Design the blade for a two-bladed tail rotor on a model helicopter. The rotor turns at 12,750 rpm, and at 14,000 in an overspeed. It must push equally well to either side, up to 5 N for the pair.

The blade sits in a forked grip with a slot 3.5 mm wide that begins 12.8 mm from the rotor's axis. One M2 bolt holds it, 18 mm from the axis, through a brass bush 3.15 mm across that will be bonded into the blade. The blade must be able to swing on this bolt when it hits something, and friction in the slot holds it otherwise. The tip must stay within 90 mm of the axis.

Allow for a pull of 200 N at the overspeed. Blades break in grass, so they are also a spare part and should be cheap; the kits alone take 4,000 a year. Every blade must weigh the same as its partner.

Cheap, alike and replaceable points to a mould. PA6-GF30 gives the stiffness that a thin blade needs, and an orange colour makes the disc visible.

Because thrust goes both ways, the section is symmetrical. It also parts along its own middle plane. The chord is 17.5 mm from 33 mm outward, and the tip is at 80 mm. Thickness falls from 1.8 to 1.3 mm, which keeps mass near the axis. The trailing edge ends in a 0.6 mm land that the mould can fill.

The root is 3.5 mm thick to fill the slot and 8.6 mm wide, with rounded corners so that it can swing. Its 3.3 mm hole leaves a film of glue round the bush.

Beside the hole, 200 N acts on (8.6 − 3.3) × 3.5 = 18.6 mm², or 11 MPa. The bush presses on the hole with 200 / (3.3 × 3.5) = 17 MPa. Both are modest for this material.

CAD program (CadQuery, mm):

```python
"""Tail blade."""

from math import sqrt
import cadquery as cq

BUSH_BORE = 2.05
BUSH_PLAY = 0.15
EDGE_LAND = 0.6
TAIL_ROTOR_R = 80
TAIL_BOLT_R = 18
TAIL_ROOT_T = 3.5
TAIL_BLADE_BUSH = (BUSH_BORE, 3.15, 5)
TAIL_BLADE_ROWS = [(20.5, 4, -3.6, 2.8), (33, 6, -11.5, 1.8), (TAIL_ROTOR_R, 6, -11.5, 1.3)]
TAIL_BLADE_ROOT = [(-4.3, 13.7, 4), (4.3, 13.7, 4), (4.3, 25.5, 4), (-4.3, 25.5, 4)]


def aerofoil(y, lead, trail, thickness):
    """A symmetric four-digit NACA section across Y, with a land on its trailing edge."""
    def half(u):
        return 5 * (thickness - 0.3 * EDGE_LAND) * (0.2969 * sqrt(u) - 0.126 * u - 0.3516 * u ** 2 + 0.2843 * u ** 3 - 0.1036 * u ** 4) + u * EDGE_LAND / 2
    roots = [k / 10 for k in range(11)]
    upper, lower = [
        cq.Edge.makeSpline([cq.Vector(lead + (trail - lead) * t * t, y, s * half(t * t)) for t in roots], parameters=roots)
        for s in (1, -1)
    ]
    land = cq.Edge.makeLine(cq.Vector(trail, y, EDGE_LAND / 2), cq.Vector(trail, y, -EDGE_LAND / 2))
    return cq.Wire.assembleEdges([upper, land, lower])


rows = TAIL_BLADE_ROWS
root = TAIL_BLADE_ROOT
root_t = TAIL_ROOT_T
bolt_r = TAIL_BOLT_R
bolt_d = TAIL_BLADE_BUSH[1] + BUSH_PLAY
rake = 3

tip, lead, trail, _ = rows[-1]
blade = cq.Workplane(obj=cq.Solid.makeLoft([aerofoil(*row) for row in rows], True))

root_block = (
    cq.Workplane("XY")
    .polyline([c[:2] for c in root])
    .close()
    .extrude(root_t / 2, both=True)
    .edges("|Z")
    .fillet(root[0][2])
)

corner = [(trail - 1, tip), (lead - rake, tip - rake / 2), (lead + 1, tip - 1.5 * rake), (lead + 1, tip + 1), (trail - 1, tip + 1)]
tip_cut = (
    cq.Workplane("XY")
    .polyline(corner)
    .close()
    .extrude(root_t, both=True)
    .edges("|Z")
    .edges(cq.selectors.NearestToPointSelector((lead - rake, tip - rake / 2, 0)))
    .fillet(2 * rake)
)

bolt_hole = cq.Workplane("XY").center(0, bolt_r).circle(bolt_d / 2).extrude(root_t, both=True)

result = blade.union(root_block).cut(tip_cut).cut(bolt_hole)
```
